Design the pivot bolt for a cutter's jaw. There are two in each tool, so 100,000 a year.

Measured from under the head, the bolt passes a rear strap 5 mm thick, then a 7.04 mm space that holds the jaw, then enters a front strap 5 mm thick. Rear strap and jaw are bored 9.0 mm. The front strap is bored 9.0 mm for its first 2 mm and tapped M8 x 0.75 for the other 3 mm.

The jaw rocks 12 degrees on the bolt and pulls sideways with 22.1 kN, shared by the straps. Its play on the bolt cannot be adjusted out and should stay near 0.05 mm. The bolt is only snugged, so a 1.5 mm plate on the rear strap locks it, with a toothed hole for a hexagon 13 mm across flats. A spanner must still grip the head above that plate. The tip may stand out up to 5 mm. Oiled, outdoor use.

Both shear planes should cut plain shank, not thread. The 8.96 mm shank therefore runs 13.24 mm: through the rear strap and jaw, and 1.2 mm into the front strap's bore. A 0.3 mm cone leads to the M8 x 0.75 thread. In double shear the load gives 22,100/(2 x 63) = 175 MPa; bending is higher, an estimated 660 MPa.

That calls for a class 10.9 bolt. It is cold headed in 23MnB4, thread rolled and hardened to 38 HRC. The shank is then ground centreless, because 0.04 mm of play in a 9.0 mm bore is too fine to leave to heading and hardening.

The hexagon is 13 mm across flats and 4 mm high, so 2.5 mm stands above the lock plate for the spanner. At 20 mm long the bolt reaches 3 mm beyond the front strap, with a domed tip and full thread through nearly all of the tapped part.

The part in CadQuery (millimetres):

```python
"""Strap bolt."""

from math import atan2, cos, radians, sin, tan
import cadquery as cq

STRAP_BOLT_D = 8
STRAP_BORE = 9
STRAP_PLAY = 0.04
SIDE_PLAY = 0.02
JAW_T = 7
STRAP_T = 5
STRAP_GAP = JAW_T + 2 * SIDE_PLAY
POINT = 0.6  # chamfer at the ends of bolts and screws
PILOT = 1.2
LEAD_IN = 0.3
STRAP_SEAT = STRAP_GAP / 2 + STRAP_T
STRAP_BOLT = dict(d=STRAP_BOLT_D, flats=13, head=4, length=20, dome=1.2,
                  shank=STRAP_BORE - STRAP_PLAY, plain=STRAP_SEAT + STRAP_GAP / 2 + PILOT)
HEAD_CHAMFER = 20


def hexagon_head(flats, height):
    envelope = (
        cq.Workplane("XZ")
        .polyline([(0, 0), (flats, 0), (flats, height - flats / 2 * tan(radians(HEAD_CHAMFER))), (flats / 2, height), (0, height)])
        .close()
        .revolve(360, (0, 0), (0, 1))
    )
    return cq.Workplane("XY").polygon(6, flats / cos(radians(30))).extrude(height).intersect(envelope)


def make_bolt(d, flats, head, length, dome=0, shank=0, plain=0):
    """A hexagon bolt or screw; dome rounds its end, and plain is the length of its shank."""
    top = [(shank / 2, 0), (shank / 2, -plain), (d / 2, -plain - LEAD_IN)] if plain else [(d / 2, 0)]
    end = d / 2 - POINT
    side = cq.Workplane("XZ").polyline([(0, 0), *top, (d / 2, dome + POINT - length), (end, dome - length)])
    if dome:
        radius = (end**2 + dome**2) / (2 * dome)
        half = atan2(dome, end)  # half the angle of the arc
        side = side.threePointArc((radius * sin(half), radius * (1 - cos(half)) - length), (0, -length))
    else:
        side = side.lineTo(0, -length)
    body = side.close().revolve(360, (0, 0), (0, 1))
    return hexagon_head(flats, head).union(body)


result = make_bolt(**STRAP_BOLT)
```
